Design the propeller-side half of a drone's hollow arm, with the gear housing. Origin: rotor axis at the arm's seam, body toward -x, propeller toward -z, mm.

- Lower half: closes at z 0.
- Drive carrier: its plate rests at z 0, with 1.3 mm holes at radius 9.7 and 0°, ±108°.
- Gears: wheel 16.5 across, down to z -13.7; pinion 5 across at x -10, down to z -14.
- Rotor sleeve: 4.6 across, leaves along the axis. The propeller's hub starts at z -19.
- Guard: ring of 7.5 bore from z -16 to -18; screw at x 14.6, face z -8.
- Pod cover: screws at x -23.8 and 14.6, face z 6.2.
- Body socket: from x -35, 13.4 wide there and widening evenly to 15.05 at x -46, 5 deep, 1 mm walls; two 3.8 mm posts at (-42.5, ±4.6). Four leads run between them.

The motor, at x -10, sheds 1.8 W into propeller wash. Bumps put 8 N into the guard. 400,000 a year.

Most of this part is housing, so I wrap a 1 mm ABS shell closely round the gears. The floor inside lies at z -14.8, 0.8 mm beyond the pinion. Injection moulding gives the housing, arm and all seats in one piece that draws along z.

Three pins of 1.1 mm locate the carrier, each on a pilaster that runs down to the floor. A hollow nose, 7.4 mm across at its end, takes the guard's ring. Its 5.5 mm bore stands about 0.4 mm off the sleeve, so it backs the rotor in a crash.

Posts of 3.4 mm rise to z 6.2 for the cover's screws, and the outer one also takes the guard's screw from the other side. At the root the spigot hooks round the socket's posts, so a pull on the arm bears on them. A 3.4 mm channel between the posts passes the leads. Five slots, 1.5 mm wide, let the wash in to the motor.

The part in build123d (millimetres):

```python
"""Upper arm."""

import functools
import math
from itertools import accumulate
from build123d import *

DRAFT, PIN_DRAFT = 1.0, 0.6
SHELL = 1.0
WALL = 1.0
RIB = 0.9
PLAY = 0.1
PILOT_D = 1.1
PILOT_DEPTH = 5.7
POST_D = 3.4
SEAM, ARM_HALF, ARM_TAPER, ARM_R = 35, 6.7, 0.075, 1.8
ARM_UP = -5
ARM_NECK = 12
STUB_SCREWS = [(-42.5, s * 4.6) for s in (-1, 1)]
SPIGOT_END = 39.5
TONGUE_END = 46.4
STUB_POST_D = 3.8
WIRE_WAY = 3.4
POD_R = 12.2
CASE_R = 10.1


def polar(r, degrees):
    return r * math.cos(math.radians(degrees)), r * math.sin(math.radians(degrees))


POD = (*(polar(POD_R, a) for a in (0, 30, 60, 90, 112)), (-10, 8.4), (-15, 5.7), (-20, 4.35), (-24, 3.9), (-26.4, 2.6), (-27.4, 0))
CASE = (*(polar(CASE_R, a) for a in (0, 28, 56, 84, 105)), (-6.6, 8.4), (-10.5, 6.9), (-13.8, 5.6), (-15.7, 3.5), (-16.5, 1.7), (-16.7, 0))
PLINTH_Z = 6.2
CASE_Z = -15.8
GEAR_CASE = ((0, 0, -0.3), (-3, 0.03, -0.2), (-4.5, 0.8, -0.2), (-10, 1, -0.3), (-15.2, 1, -0.4), (CASE_Z, 1, 2))
NOSE_Z, NOSE_D, NOSE_BORE, NOSE_DRAFT = -18.2, 7.4, 5.5, 1.5
INLET_W, CASE_INLETS, ARM_INLET = 1.5, ((-7.3, 9), (-10, 8), (-12.7, 6)), (-23, 2.9, 9)  # x, length; x, y, length
TAIL_X = -23.8
EAR_X = 14.6
CARRIER_PINS = [polar(9.7, a) for a in (0, 108, -108)]
PIN_D = 1.1
PILASTER = (5, 2.2)
GUARD_Z = -8


def tan(degrees):
    return math.tan(math.radians(degrees))


def peg(d, root, tip, draft=PIN_DRAFT):
    """A drafted boss or core pin, d across at its tip."""
    way = Plane((0, 0, root), z_dir=(0, 0, tip - root))
    return Solid.make_cone(d / 2 + abs(tip - root) * tan(draft), d / 2, abs(tip - root), way) if draft else Solid.make_cylinder(d / 2, abs(tip - root), way)


def slab(x, y, root, tip, draft=PIN_DRAFT):
    """A drafted rib or blade, x by y at its tip."""
    more = abs(tip - root) * tan(draft)
    way = Plane((0, 0, root), x_dir=(1, 0, 0), z_dir=(0, 0, tip - root))
    return Solid.extrude_taper(Face.make_rect(x + 2 * more, y + 2 * more, way), (0, 0, tip - root), draft)


def both_sides(half):
    return [*half, *((-x, y) for x, y in half[-2:0:-1])] if half[0][0] == 0 else [*half, *((x, -y) for x, y in half[-2:0:-1])]


def mix(a, b, share):
    return tuple(p + (q - p) * share for p, q in zip(a, b))


def eased(rows, count=13):
    """Waterlines along the Bezier curve that has these rows as its corners: it never overshoots them."""
    def at(corners, t):
        return corners[0] if len(corners) == 1 else at([mix(a, b, t) for a, b in zip(corners, corners[1:])], t)
    return [at(rows, k / (count - 1)) for k in range(count)] if len(rows) > 2 else rows


def waterline(points, spacing):
    steps = [0, *accumulate(math.dist(a, b) for a, b in zip(spacing, spacing[1:] + spacing[:1]))]
    way = (points[1] - points[-1]).normalized() * (points[1] - points[0]).length / steps[1]
    return Wire([Edge.make_spline([*points, points[0]], [way, way], parameters=steps, scale=False)])


def skin(rings, inset, spacing):
    """A smooth solid through rings of points, from its open rim to its flat top; with an inset, the room in it."""
    sense = math.copysign(1, sum(a.cross(b).Z for a, b in zip(rings[0], rings[0][1:])))
    up, wires = math.copysign(1, rings[-1][0].Z - rings[0][0].Z), []
    for k, ring in enumerate(rings):
        t, points = k / (len(rings) - 1), []
        for a, b, c, below, above in zip(ring[-1:] + ring, ring, ring[1:] + ring[:1], rings[max(k - 1, 0)], rings[min(k + 1, len(rings) - 1)]):
            out = ((c - b).normalized() + (b - a).normalized()).cross(above - below if k else Vector(0, 0, up)).normalized() * sense * up
            points.append(b - Vector(out.X, out.Y, out.Z * (1 - (1 - t) ** 8 - t ** 8) + up * t ** 8) * inset)
        wires.append(waterline(points, spacing))
    return Solid.make_loft(wires)


@functools.cache
def pod(levels, top=POD, inset=0.0):
    """A teardrop that runs from the pod's outline into another."""
    def between(share):
        return both_sides([mix(a, b, share) for a, b in zip(POD, top)])
    rings = [[Vector(x - set_in * (x + 3) / (POD_R + 3), y - set_in * y / POD_R, z) for x, y in between(share)] for z, share, set_in in eased(levels)]
    return skin(rings, inset, between(0.4))


def arm_half(reach):
    return ARM_HALF + ARM_TAPER * (reach - SEAM)


@functools.cache
def beam(near, far, high, inset=0.0):
    """One half of the tapering arm, between two distances from the rotor axis."""
    with BuildPart() as bar:
        with BuildSketch():
            Polygon(*[(-r, s * (arm_half(r) - inset)) for r, s in ((near, -1), (near, 1), (far, 1), (far, -1))], align=None)
        extrude(amount=abs(high) - inset, taper=DRAFT)
        fillet([e for e in bar.faces().sort_by(Axis.Z)[-1].edges() if abs(e.center().Y) > 1], max(ARM_R - inset, 0.4))
    return bar.part.solid() if high > 0 else bar.part.solid().mirror(Plane.XY)


def turned(profile):
    """A solid of revolution about z from (radius, z) corners."""
    return Solid.revolve(Face(Wire.make_polygon([(r, 0, z) for r, z in profile])), 360, Axis.Z)


def pilot(top, depth=PILOT_DEPTH, way=-1):
    return peg(PILOT_D - 0.08, top, top + way * depth, 0.5)


def spigot(high, inset=0.0, end=SPIGOT_END):
    return beam(SEAM - 1.5, end - inset, high, SHELL + PLAY + inset)


def wire_way(more=0.0):
    """The channel between the stub's posts."""
    return Pos(-(SPIGOT_END + TONGUE_END) / 2, 0) * slab(TONGUE_END - SPIGOT_END + 2, WIRE_WAY + 2 * more, 0, ARM_UP + SHELL + PLAY + RIB - more, DRAFT)


with BuildPart() as room:
    add([pod(GEAR_CASE, CASE, WALL), beam(ARM_NECK + 1, SEAM - 1.2, ARM_UP, WALL), spigot(ARM_UP, RIB, SPIGOT_END + 0.9), wire_way()])
    for x, y in CARRIER_PINS:  # pilasters under the carrier
        with Locations(Location((x, y), math.degrees(math.atan2(y, x))) * Pos(1.8, 0)):
            add(slab(*PILASTER, CASE_Z, 0), mode=Mode.SUBTRACT)
    with Locations((TAIL_X, 0)):
        add(peg(POST_D + 0.1, CASE_Z, 0), mode=Mode.SUBTRACT)
with BuildPart() as arm:
    add([pod(GEAR_CASE, CASE), beam(ARM_NECK, SEAM, ARM_UP), spigot(ARM_UP, end=TONGUE_END - 0.4)])
    for x, y in STUB_SCREWS:  # the spigot hooks round the stub's posts
        with Locations((x, y)):
            add([peg(STUB_POST_D + 2 * PLAY, ARM_UP, 0), Pos(0, math.copysign(2, y)) * slab(STUB_POST_D + 2 * PLAY - 0.02, 4, ARM_UP, 0)], mode=Mode.SUBTRACT)
    r = NOSE_D / 2  # nose: carries the guard's ring, and backs the rotor in a crash
    add(turned([(0, NOSE_Z), (r - 0.3, NOSE_Z), (r, NOSE_Z + 0.3), (r + (CASE_Z + 0.2 - NOSE_Z) * tan(NOSE_DRAFT), CASE_Z + 0.5), (0, CASE_Z + 0.5)]))
    with Locations((EAR_X, 0)):
        add(peg(POST_D + 0.1, 0, GUARD_Z, DRAFT))
    with Locations((EAR_X - 2.8, 0)):
        add(slab(4, 1.6, 0, GUARD_Z, DRAFT))
    add(room.part, mode=Mode.SUBTRACT)
    with Locations((TAIL_X, 0), (EAR_X, 0)):  # posts for the cover's screws
        add(peg(POST_D, 0, PLINTH_Z, 0.5))
        add(pilot(PLINTH_Z), mode=Mode.SUBTRACT)
    with Locations((EAR_X, 0)):
        add(pilot(GUARD_Z, way=1), mode=Mode.SUBTRACT)
    with Locations(*CARRIER_PINS):
        add(turned([(0, 0), (PIN_D / 2, 0), (PIN_D / 2, 2.5), (PIN_D / 2 - 0.3, 2.9), (0, 2.9)]))
    add(peg(NOSE_BORE, CASE_Z + 1.5, NOSE_Z), mode=Mode.SUBTRACT)
    with BuildSketch(Plane.XY.offset(CASE_Z - 1)):  # inlets: the propeller's wash goes in here, past the motor, and out at the cover's vents
        for x, length in CASE_INLETS:
            with Locations((x, 0)):
                SlotOverall(length, INLET_W, rotation=90)
    extrude(amount=2.6, mode=Mode.SUBTRACT)
    with BuildSketch(Plane.XY.offset(ARM_UP - 3)):
        with Locations(*[(ARM_INLET[0], s * ARM_INLET[1]) for s in (-1, 1)]):
            SlotOverall(ARM_INLET[2], INLET_W)
    extrude(amount=4.5, mode=Mode.SUBTRACT)

result = arm.part
```
